We need a spring contact for a cord swivel in a hair straightener. Each tool has two: one wipes a live pin 2.5 mm across, the other a neutral band 7 mm across. One design should serve for both, so 200,000 a year.

Measure from the contact's fixed end, along the cord's axis. The first 2 mm are free for a soldered wire, 1.1 mm over its insulation. The next 1.6 mm are gripped in a moulded plastic wall. The strip's middle is 0.9 mm from the wiped surface there. The touching point must lie between 11.1 and 13.2 mm, and nothing may reach past 13.2 mm. Across the axis there is 3.8 mm of width, centred on the strip, where the neutral contact passes a rib of the housing.

The surface turns without end and wobbles by about 0.13 mm. Contact force should stay between 0.5 and 4 N. The current is 0.28 A, or 1.1 A for a short time from cold.

Phosphor bronze springs well and conducts well, and a progressive die stamps and bends it from strip. It is nickel plated against wear and tarnish.

The leaf is 0.25 mm thick and 3 mm wide. A straight 4.1 mm root passes through the wall. Then it rises at 6° for 7.5 mm and turns down by 40°, so a smooth bend does the wiping, at 11.7 mm. The turned-down tip ends at 12.9 mm.

The shape is drawn as fitted. The die bends it about 4.5° further, so the surface pushes it back by 0.6 mm, several times the wobble. Over 8.1 mm of free length that gives 3 x 110,000 x 0.0039 x 0.59/8.1³ = 1.4 N.

A 1.5 mm hole in the root's end takes the wire, and also guides the strip through the die.

CAD program (OpenSCAD, mm):

```openscad
// Contact leaf.

$fn = 96;

LEAF_T = 0.25;
LEAF_W = 3;
LEAF_R = 0.5;
LEAF_HOLE = 1.5;
LEAF_HOLE_X = 1.05;
LEAF_LEGS = [4.1, 7.5, 1];
LEAF_BENDS = [6, -40];

// centre line as [x, z, heading]: leg ends, and points along each bend
function centre_line(start, legs, bends, radius, heading = 0, i = 0) =
    let (end = start + legs[i] * [cos(heading), sin(heading)])
    concat(
        [[start.x, start.y, heading], [end.x, end.y, heading]],
        i == len(bends) ? [] :
            let (
                angle = bends[i],
                r = sign(angle) * radius,
                c = end + r * [-sin(heading), cos(heading)],
                n = ceil(abs(angle) * $fn / 360),
                next = heading + angle
            )
            concat(
                [for (k = [1 : 1 : n - 1])
                    let (a = heading + angle * k / n)
                    [c.x + r * sin(a), c.y - r * cos(a), a]],
                centre_line(c + r * [sin(next), -cos(next)],
                            legs, bends, radius, next, i + 1)
            )
    );

// One side of the strip, at distance d from its centre line.
function side(line, d) =
    [for (p = line) [p[0] - d * sin(p[2]), p[1] + d * cos(p[2])]];

function reverse(list) = [for (i = [len(list) - 1 : -1 : 0]) list[i]];

// A strip along x from start: straight legs with bends between them, positive toward +z.
module bent_strip(start, legs, bends, radius, t, width) {
    line = centre_line(start, legs, bends, radius + t / 2);

    // along the lower side and back along the upper one
    rotate([90, 0, 0])
        linear_extrude(height = width, center = true)
            polygon(concat(side(line, -t / 2), reverse(side(line, t / 2))));
}

module contact_leaf() {
    difference() {
        bent_strip([0, 0], LEAF_LEGS, LEAF_BENDS, LEAF_R, LEAF_T, LEAF_W);
        translate([LEAF_HOLE_X, 0, 0])
            cylinder(h = 2 * LEAF_T, d = LEAF_HOLE, center = true);
    }
}

contact_leaf();
```
